One long side of a control cabinet holds both its doors. Datum: x along the cabinet from the robot's axis, z from the floor; the wall's outer face is at y −215 mm.

- Deck at z 230, with M6 threads at y −183, x −380, 120, 620 and 1080.
- Rear wall's inner face at x −468; front wall begins at x 1140.
- Roof's underside at z 1338; from x 810 it falls at 39°.
- Rear door: x −408 to 282, z 292 to 1274. Front door: x 358 to 1094, same heights, its upper front corner cut at 39° from x 780.
- A frame behind each opening has its outside 6 mm beyond the door's edge.
- Hinges for both doors between them, at z 360, 783 and 1206, M5 screws at x 302 and 338, 13 mm above and below, into 5 mm tapped plates welded behind the wall.
- Doors of about 10 kg; IP54; 200 a year.

Two large doors leave little wall: 56 mm behind, 42 mm in front and a post of 68 mm between them. Built from strips, it would have to be jigged so that hinges and openings agree. Laser-cut from one sheet, they agree by themselves.

Each opening is 4 mm larger than its door all round. That gives the door room to swing and still leaves the frame behind it 2 mm of overlap to be welded to.

The material is 2 mm DC01. Its foot is a 44 mm flange bent inward with a 2 mm radius, so the screws to the deck are inside, out of the wet. Their holes are 8 mm for M6, which lets the welded shell settle on threads it can't be matched to. Twelve 5.5 mm holes take the hinges.

Hands pass through the openings daily, so their outer edges are broken by 0.4 mm before powder coating.

The part in FreeCAD (millimetres):

```python
"""Door wall."""

import math
import FreeCAD as App
import Part
from FreeCAD import Vector

CLEAR = {3: 3.4, 4: 4.5, 5: 5.5, 6: 6.6, 8: 9, 10: 11, 12: 13.5, 16: 17.5, 20: 22}
EDGE_BREAK = 0.4  # on the cut edges that a hand meets
DECK_Z = 230
REAR_X, FRONT_X, HALF_WIDTH, TOP_Z, SLOPE_X, SLOPE_ANGLE = -470, 1210, 215, 1340, 810, 39
SHEET = 2
BEND_R = 2
CORNER_R = 50
FRONT_LEG = 20
WALL_FLANGE = 44
SIDE_END = FRONT_X - CORNER_R - FRONT_LEG
WALL_SCREWS_X, WALL_SCREW_Y = (-380, 120, 620, 1080), HALF_WIDTH - 32
DOOR_GAP = 4
DOOR_BOTTOM = 292
DOOR_TOP = 1274
REAR_DOOR_X, FRONT_DOOR_X, DOOR_CORNER_X = (-408, 282), (358, 1094), 780
HINGE_Z = (360, 783, 1206)
HINGE_SCREWS = (18, 13)
X, Y, Z = Vector(1, 0, 0), Vector(0, 1, 0), Vector(0, 0, 1)


def polar(r, angle):
    return r * math.cos(math.radians(angle)), r * math.sin(math.radians(angle))


def chamfered(points):
    """An outline of (u, v) or (u, v, chamfer) corners, as plain corners."""
    out = []
    for before, here, after in zip(points[-1:] + points[:-1], points, points[1:] + points[:1]):
        corner = Vector(here[0], here[1], 0)
        if len(here) > 2:
            ends = [corner + (Vector(p[0], p[1], 0) - corner).normalize() * here[2] for p in (before, after)]
        else:
            ends = [corner]
        out += [(p.x, p.y) for p in ends]
    return out


def outline(points, y):
    """A face in the XZ plane at y."""
    corners = [Vector(u, y, v) for u, v in chamfered(points)]
    return Part.Face(Part.makePolygon(corners + corners[:1]))


def shifted(points, by):
    """Straight edges moved to their left."""
    p = [Vector(u, v, 0) for u, v in points]
    normals = [Z.cross(b - a).normalize() for a, b in zip(p, p[1:] + p[:1])]
    pairs = zip(normals[-1:] + normals[:-1], normals)
    moved = [q + (m + n) * (by / (1 + m.dot(n))) for q, (m, n) in zip(p, pairs)]
    return [(q.x, q.y) for q in moved]


def flange(a, length, leg, t, r):
    """A square flange turned toward +Y, along X from a on the lower edge of a sheet's inner face."""
    def at(u, v):
        return a + Vector(0, v, -u)

    c = math.sqrt(0.5)
    section = Part.Wire([
        Part.Arc(at(0, -t), at((r + t) * c, r - (r + t) * c), at(r + t, r)).toShape(),
        Part.LineSegment(at(r + t, r), at(r + t, leg - t)).toShape(),
        Part.LineSegment(at(r + t, leg - t), at(r, leg - t)).toShape(),
        Part.LineSegment(at(r, leg - t), at(r, r)).toShape(),
        Part.Arc(at(r, r), at(r * c, r - r * c), at(0, 0)).toShape(),
        Part.LineSegment(at(0, 0), at(0, -t)).toShape(),
    ])
    return Part.Face(section).extrude(X * length)


SLOPE_COS, SLOPE_SIN = polar(1, SLOPE_ANGLE)
DOOR_SHOULDER_Z = DOOR_TOP - (FRONT_DOOR_X[1] - DOOR_CORNER_X) * SLOPE_SIN / SLOPE_COS
REAR_DOOR = [(REAR_DOOR_X[0], DOOR_BOTTOM), (REAR_DOOR_X[1], DOOR_BOTTOM), (REAR_DOOR_X[1], DOOR_TOP), (REAR_DOOR_X[0], DOOR_TOP)]
FRONT_DOOR = [(FRONT_DOOR_X[0], DOOR_BOTTOM), (FRONT_DOOR_X[1], DOOR_BOTTOM), (FRONT_DOOR_X[1], DOOR_SHOULDER_Z), (DOOR_CORNER_X, DOOR_TOP), (FRONT_DOOR_X[0], DOOR_TOP)]

# edge, hinge pin x, direction of the post along x
DOORS = {"rear door": (REAR_DOOR, REAR_DOOR_X[1] + DOOR_GAP / 2, 1),
         "front door": (FRONT_DOOR, FRONT_DOOR_X[0] - DOOR_GAP / 2, -1)}


def hinge_screws(pin, z, post):
    """Two screws in the post's leaf."""
    return [Vector(pin + post * HINGE_SCREWS[0], -HALF_WIDTH, z + way * HINGE_SCREWS[1]) for way in (-1, 1)]


def under_slope(x):
    return TOP_Z - ((x - SLOPE_X) * SLOPE_SIN + SHEET) / SLOPE_COS


def side_wall():
    """A side wall with its foot flange turned inward."""
    low, inner = DECK_Z + SHEET + BEND_R, -(HALF_WIDTH - SHEET)
    knee = SLOPE_X - SHEET * math.tan(math.radians(SLOPE_ANGLE / 2))
    edge = [(REAR_X + SHEET, low), (SIDE_END, low), (SIDE_END, under_slope(SIDE_END)), (knee, TOP_Z - SHEET, 2), (REAR_X + SHEET, TOP_Z - SHEET)]
    wall = outline(edge, -HALF_WIDTH).extrude(Y * SHEET)
    foot = flange(Vector(REAR_X + SHEET, inner, low), SIDE_END - REAR_X - SHEET, WALL_FLANGE, SHEET, BEND_R)
    screws = [Part.makeCylinder(8 / 2, SHEET, Vector(x, -WALL_SCREW_Y, DECK_Z)) for x in WALL_SCREWS_X]
    return wall.fuse(foot).removeSplitter().cut(screws)


def door_opening(edge):
    return shifted(edge, -DOOR_GAP)


part = side_wall()
for edge, pin, post in DOORS.values():
    opening = outline(door_opening(edge), -HALF_WIDTH).extrude(Y * SHEET)
    part = part.cut(opening)
    rim = [e for e in part.Edges
           if abs(e.CenterOfMass.y + HALF_WIDTH) < 0.01 and e.distToShape(opening)[0] < 0.01]
    part = part.makeChamfer(EDGE_BREAK, rim)
    holes = [Part.makeCylinder(CLEAR[5] / 2, SHEET, at, Y) for z in HINGE_Z for at in hinge_screws(pin, z, post)]
    part = part.cut(holes)

result = part
Part.show(result)
```
